- Closes the open front of a rover's electronics bay against fine dust, and lets 20 leads out.
- Datum: tray top and centreline (left positive), in mm.
- Sides: rails' inner faces at ±167.5, up to 22 high. Above them a thin plastic cover slopes in from ±169.5 at 22 to ±95 at its flat roof, 82 high.
- Leads, as position/height:
  - 5 mm: -44, -33, -22, -11, 11 and 22, all /63; 11, 22 and 33, all /52; -66/53; 40/41; -100/62
  - 6 mm: -100/40, -100/51
  - 4 mm: -156/21, 1/30
  - 3 mm: -34, -17 and 20, all /30
  - 2.5 mm: 8/41
- The three leads at -100 are flat twins to motors: the size given is their thickness, and they lie level, about twice as wide.
- The leads already have their plugs on.
- The cover is too thin to squeeze a seal. One needed.

A rigid wall would need a gasket all round and 20 grommets. Closed-cell foam is wall and seal in one, so I cut the whole shape from 10 mm sheet by laser.

The outline follows tray, rails and cover, and stands 0.4 mm above the inside of the roof so that it touches there. Over each rail's top it steps out from ±167.5 to ±169.5 at 22 high, where the cover starts, and follows the slope from there. Foam that went straight up at ±167.5 would leave an open channel 2 mm wide and 1.6 mm high on each side for dust. The cover cannot hold the foam under pressure, so tape and glue do the sealing at the edges.

Each round lead has a hole of its own diameter, and the foam closes round it. The three flat leads are about 12, 12 and 10 mm wide, and in round holes of 6, 6 and 5 mm they would hold their slits open to dust. They have level slots instead, two of 12 x 6 mm and the top one 10 x 5 mm, cut with the outline. The round holes are cored with a hollow drill, which cuts such small bores cleanly. Plugs would not pass through them, so at fitting the foam is slit from its edge to each hole and the lead is laid in sideways. The slits close again by themselves.

The part in CadQuery (millimetres):

```python
"""Bulkhead. Fills the cover's open front. Here z is measured from the floor, and the tray's top is at z = 153."""

import cadquery as cq

TUBE = 25
HALF = TUBE / 2
RAIL_Y = 180
RAIL_UNDER = 150
RAIL_TOP = RAIL_UNDER + TUBE
RAIL_IN = RAIL_Y - HALF
FILM = 1
COVER_TOP = 236
COVER_RIDGE = (-430, 96)
TRAY_T = 3
TRAY_TOP = RAIL_UNDER + TRAY_T
SOCKETS = {"supply": (-30, -36), "computer": (-30, -24), "right bump": (-30, -13), "drivers": (-30, -2), "left bump": (-30, 9), "front bump": (-30, 22), "coil": (-30, 36),
           "right wheel": (30, -34), "slew": (30, -17), "tilt": (30, 1), "left wheel": (30, 20), "stop": (30, 36), "usb": (0, -50)}  # on the controller board
FOAM_T, FOAM_PROUD = 10, 0.4  # walls of closed-cell foam, stuck to tray and cover, shut both ends of the bay; each is slit from its edge to each hole to take the leads
FRONT_WAYS = {  # each lead's hole in the bulkhead: y, z, diameter (for the motors' flat leads, the thickness)
    **{f"lift rod {k}": (11 * k - 55, 216, 5) for k in (1, 2, 3, 4)}, **{f"curl rod {k}": (11 * k, 205, 5) for k in (1, 2, 3)},
    "right fold rod": (11, 216, 5), "left fold rod": (22, 216, 5), "right jack rod": (-66, 206, 5), "left jack rod": (40, 194, 5),
    "right motor": (-100, 193, 6), "left motor": (-100, 204, 6), "slew motor": (-100, 215, 5), "scanner": (-156, 174, 4), "front bump": (8, 194, 2.5),
    **{name: (SOCKETS[name][1], 183, diameter) for name, diameter in (("right wheel", 3), ("slew", 3), ("tilt", 4), ("left wheel", 3))},
}


def foam_wall(half, ways):
    """Across the bay, from x = 0 forward. half: its left side, as (y, z)."""
    wall = cq.Workplane("YZ").polyline(half + [(-y, z) for y, z in half[::-1]]).close()
    for name, (y, z, diameter) in ways.items():
        if name.endswith("motor"):  # a flat twin lies level, and is twice as wide as thick
            wall = wall.moveTo(y, z).slot2D(2 * diameter, diameter)
        else:
            wall = wall.moveTo(y, z).circle(diameter / 2)
    return wall.extrude(FOAM_T)


ridge, top = COVER_RIDGE[1] - FILM, COVER_TOP - FILM + FOAM_PROUD

# Over each rail's top the foam steps out by 2, to where the cover starts
result = foam_wall([(RAIL_IN, TRAY_TOP), (RAIL_IN, RAIL_TOP), (RAIL_IN + 2, RAIL_TOP), (ridge + 2, top - 2), (ridge - 3, top)], FRONT_WAYS)
```
